Outdoor switchgear of up to 180 kg stands on two low stands, each with a foot bar and two legs. This is the leg for one hand; its mirror image is a separate piece.

Datum: the floor, and the outer end of the foot bar.

1. The foot bar is 35 x 35 x 4 mm angle, 350 mm long, with its upright flange cut at 45° at both ends. The leg continues it upward.
2. The tank's flat underside lies 185 mm above the floor. Its side lies 20 mm outside the datum, and the corner between them has a radius of 50 mm. The leg is joined to that corner.
3. Set down askew, the load may rest on two legs: about 900 N each.
4. On one leg in two, a round boss of 22 mm diameter for the earth wire is welded to the outer face, 153 mm up.
5. Rain and road salt. 1,000 a year.

The load is small: 900 N on 264 mm² is 3.4 MPa. What matters is how the leg meets its neighbours, so I take the foot bar's own section, 35 x 35 x 4 angle. The two then join flush in a 45° mitre, and the 35 mm outer flange gives the 22 mm earth boss a flat seat with room for its weld.

The top is a saddle cut to the tank's 50 mm corner. It reaches 195 mm at the outer edge and 185 mm at the inner one, so the weld runs along a closed joint and the load enters the tank at its stiff corner instead of the flat belly.

Stock angle in 304 resists rain and welds to a stainless tank. Bare, it would stain and pit in road salt, so the leg is painted together with the tank once it is welded on. It is sawn to length with the mitre, and the saddle is milled.

CAD program (FreeCAD, mm):

```python
"""Left leg."""

import math

import FreeCAD as App
import Part
from FreeCAD import Vector

TANK_W = 390
TANK_H = 300
TANK_R = 50
AXIS_Z = 335
STAND_W = 350
STAND_ANGLE = 35
STAND_T = 4
LEG_L = 195

# centre of the tank's lower left corner
corner_x = STAND_W / 2 - TANK_W / 2 + TANK_R
corner_z = AXIS_Z - TANK_H / 2 + TANK_R
half = math.asin(corner_x / TANK_R) / 2

# side view of the leg
start = Vector(0, 0, 0)
mitre_end = Vector(STAND_ANGLE, 0, STAND_ANGLE)
saddle_end = Vector(STAND_ANGLE, 0, corner_z - TANK_R)
arc_start = Vector(corner_x, 0, corner_z - TANK_R)
arc_mid = Vector(corner_x - TANK_R * math.sin(half), 0, corner_z - TANK_R * math.cos(half))
top = Vector(0, 0, LEG_L)

side = Part.Wire([
    Part.LineSegment(start, mitre_end).toShape(),  # mitre
    Part.LineSegment(mitre_end, saddle_end).toShape(),
    Part.LineSegment(saddle_end, arc_start).toShape(),
    Part.Arc(arc_start, arc_mid, top).toShape(),  # saddle for the tank's corner
    Part.LineSegment(top, start).toShape(),
])
leg = Part.Face(side).extrude(Vector(0, STAND_ANGLE, 0))

# inside of the angle section
inside = Part.makeBox(STAND_ANGLE, STAND_ANGLE, LEG_L, Vector(STAND_T, STAND_T, 0))

result = leg.cut(inside)
Part.show(result)
```
